- Closes a hatch over batteries or electronics in the deck of an unmanned boat. It is opened for service and otherwise stays shut against the sea.
- The opening is 320 × 190 mm with 15 mm corners.
- A metal ring under the deck has ten M5 threads. From the opening's centre they lie at (±168, ±108), (±56, ±108) and (±173, 0) mm.
- A closed-cell foam gasket lies on the deck round the opening, 25 mm wide, 3 mm thick and pressed to 2 mm.
- Someone may kneel on the cover at the quay: 500 N.
- Sun, salt water, spray.
- Make 16 a year.

A flat lid is enough, because the gasket does the sealing and the screws stand only 108 to 112 mm apart. The cover is one laser-cut blank of 5052 sheet, a grade that stands salt water, and it is painted.

It measures 370 × 240 mm, so it covers the gasket's full 25 mm all round. The corners are rounded to 20 mm.

Thickness follows from the knee. On a patch about 100 mm across, 500 N in the middle of the 190 mm span gives roughly 55 MPa in 3 mm sheet and a sag under 2 mm. The sheet yields near 190 MPa, so it springs back flat and the gasket stays pressed.

The ten holes are 5.5 mm, which gives the M5 screws normal clearance to find the ring's threads through deck and gasket. There is no fold or rib, so the lid lies flat on the foam.

The part in CadQuery (millimetres):

```python
"""Hatch cover."""

import cadquery as cq

SIDES = (-1, 1)  # port, starboard
CLEARANCE = {3: 3.4, 4: 4.5, 5: 5.5, 6: 6.6, 8: 9, 10: 11}  # ISO 273
HATCH = (370, 240)
COVER_T = 3
HATCH_SCREWS = [(x, s * 108) for x in (-168, -56, 56, 168) for s in SIDES] + [(s * 173, 0) for s in SIDES]

result = (
    cq.Workplane("XY")
    .box(*HATCH, COVER_T, centered=(True, True, False))
    .edges("|Z")
    .fillet(20)
    .cut(
        cq.Workplane("XY")
        .pushPoints(HATCH_SCREWS)
        .circle(CLEARANCE[5] / 2)
        .extrude(COVER_T)
    )
)
```
